- Upright at the free edge of a cabinet's right-hand door.
- Stands between the door's top and bottom rails, 385.4 mm apart and 25.4 mm deep. From each rail an M5 screw projects 12 mm on the stile's centre line, 12.7 mm from the door's front face and free edge.
- A 6 mm door panel enters 4.5 mm from the side away from the free edge, centred in the door's depth, and needs 1.5 mm more to grow.
- The left door's edge is 7 mm away. A tab from it lies flat behind this stile, 175 mm above the lower end, and pushes forwards with 100 N when a child pulls that door.
- Wet hands, disinfectant.
- 500 a year.

The tab needs a smooth, flat back to bear on, and children touch the front, so no side has a hole. Everything is fixed through the ends.

A 25.4 mm square extrusion in 6063-T6 matches the rails' depth. Its central port is tapped M5, 14 mm deep at both ends, for the 12 mm of screw. The groove towards the panel is 6.6 wide and 6 deep, which leaves the 1.5 mm for growth. After sawing and tapping the bar is anodised.

The tab's push bends it little: 100 x 175 x 210/385 = 9.5 N·m, about 7 MPa with 2 mm walls. The section is larger than this load needs; the rails' depth and the panel groove set it.

The part in CadQuery (millimetres):

```python
"""Lock stile."""

import cadquery as cq

BAR, BAR_R, WALL = 25.4, 1, 2
GROOVE, GROOVE_DEPTH = 6.6, 6  # panel groove
PORT, SLIT, TAP, TAP_DEPTH = 4.2, 2.1, 5, 14  # screw port for M5
HALF = BAR / 2
SEAT = HALF - GROOVE_DEPTH - WALL
HEIGHT = 495
DOOR_GAP = 4
DOOR_H = HEIGHT - 2 * BAR - 2 * DOOR_GAP
STILE = DOOR_H - 2 * BAR


def profile(length):
    boss_r = PORT / 2 + WALL
    groove_x = GROOVE / 2 + WALL

    tube = cq.Workplane("XY").rect(BAR, BAR).extrude(length).edges("|Z").fillet(BAR_R)
    cavity = (
        cq.Workplane("XY")
        .rect(BAR - 2 * WALL, BAR - 2 * WALL)
        .extrude(length)
        .edges("|Z")
        .fillet(0.5)
    )
    boss = (
        cq.Workplane("XY")
        .moveTo(-boss_r, 0)
        .threePointArc((0, -boss_r), (boss_r, 0))
        .lineTo(boss_r, SEAT)
        .lineTo(groove_x, SEAT)
        .lineTo(groove_x, HALF)
        .lineTo(-groove_x, HALF)
        .lineTo(-groove_x, SEAT)
        .lineTo(-boss_r, SEAT)
        .close()
        .extrude(length)
    )
    groove = cq.Workplane("XY").center(0, HALF).rect(GROOVE, 2 * GROOVE_DEPTH).extrude(length)
    port = cq.Workplane("XY").circle(PORT / 2).extrude(length)
    slit = cq.Workplane("XY").rect(SLIT, HALF, centered=(True, False)).extrude(length)

    return tube.cut(cavity).union(boss).cut(groove).cut(port).cut(slit)


def bar(length):
    tap = cq.Workplane("XY").circle(TAP / 2).extrude(TAP_DEPTH)
    return profile(length).cut(tap).cut(tap.translate((0, 0, length - TAP_DEPTH)))


result = bar(STILE)
```
